- Joins a mains inlet's blade to its lead. Three per product, 60,000 a year.
- Datum: the blade's centre on the back of the inlet's nylon floor.
- The blade ends there in shoulders, 6 × 2 mm overall, from which a 3 × 2 mm end stands out to be riveted over the tab.
- The lead, 2.5 mm² stranded copper, is hooked in and soldered after the inlet is fitted. The floor must not soften.
- The two live blades stand 13 mm apart; the earth blade lies midway between them, 8 mm to one side. Keep 3 mm between the tabs.
- The case's back is 17 mm behind the datum; keep 5 mm from it.
- 16 A continuous.

Heat is the problem: the joint needs soldering temperature, and nylon lies just in front. So the tab is an L whose eye stands 8 mm behind the floor, on a thin leg that passes heat slowly.

Brass C260, 0.8 mm thick and 6.3 mm wide, carries 16 / 5.04 = 3.2 A/mm². The 2.3 mm eye raises that to 5 beside the hole, until solder fills it. Soldering time still has to be proved on samples.

The foot has a slot of 3.1 × 2.1 mm, which drops over the blade's end and rests on its shoulders. The leg rises 4 mm to one side of the blade's middle, clear of the riveting tool, and the toe stops 2.4 mm to the other. With the legs turned away from each other, live and earth feet stay 3.2 mm apart. The leg ends 11 mm back, 6 mm short of the case.

A progressive die makes it, and tin helps the solder. The slot keeps two thicknesses from the bend.

The model, in CadQuery:

```python
"""Inlet tab. Its foot lies on the blade's shoulders; the thin leg keeps the solder's heat from the nylon."""

import cadquery as cq

EYE = 2.3
BLADE_T = 2
RIVET_W = 3
RIVET_PLAY = 0.1
TAB_W, TAB_T, TAB_R = 6.3, 0.8, 0.8  # solder tabs of 6.3 x 0.8, IEC 61210
INLET_TAB_L, INLET_TAB_EYE, TAB_TOE, TAB_HEEL = 11, 8, 2.4, 4  # toe and heel from the blade's middle

outside = TAB_HEEL + TAB_T / 2
inside = TAB_HEEL - TAB_T / 2

tab = (
    cq.Workplane("YZ")
    .moveTo(-TAB_TOE, 0)
    .lineTo(inside - TAB_R, 0)
    .tangentArcPoint((outside, -TAB_T - TAB_R), relative=False)
    .lineTo(outside, -INLET_TAB_L)
    .lineTo(inside, -INLET_TAB_L)
    .lineTo(inside, -TAB_T - TAB_R)
    .tangentArcPoint((inside - TAB_R, -TAB_T), relative=False)
    .lineTo(-TAB_TOE, -TAB_T)
    .close()
    .extrude(TAB_W / 2, both=True)
)

rivet = cq.Workplane("XY").rect(RIVET_W + RIVET_PLAY, BLADE_T + RIVET_PLAY).extrude(-TAB_T)
eye = (
    cq.Workplane("XZ", origin=(0, TAB_HEEL, -INLET_TAB_EYE))
    .circle(EYE / 2)
    .extrude(TAB_T, both=True)
)

result = tab.cut(rivet).cut(eye)
```
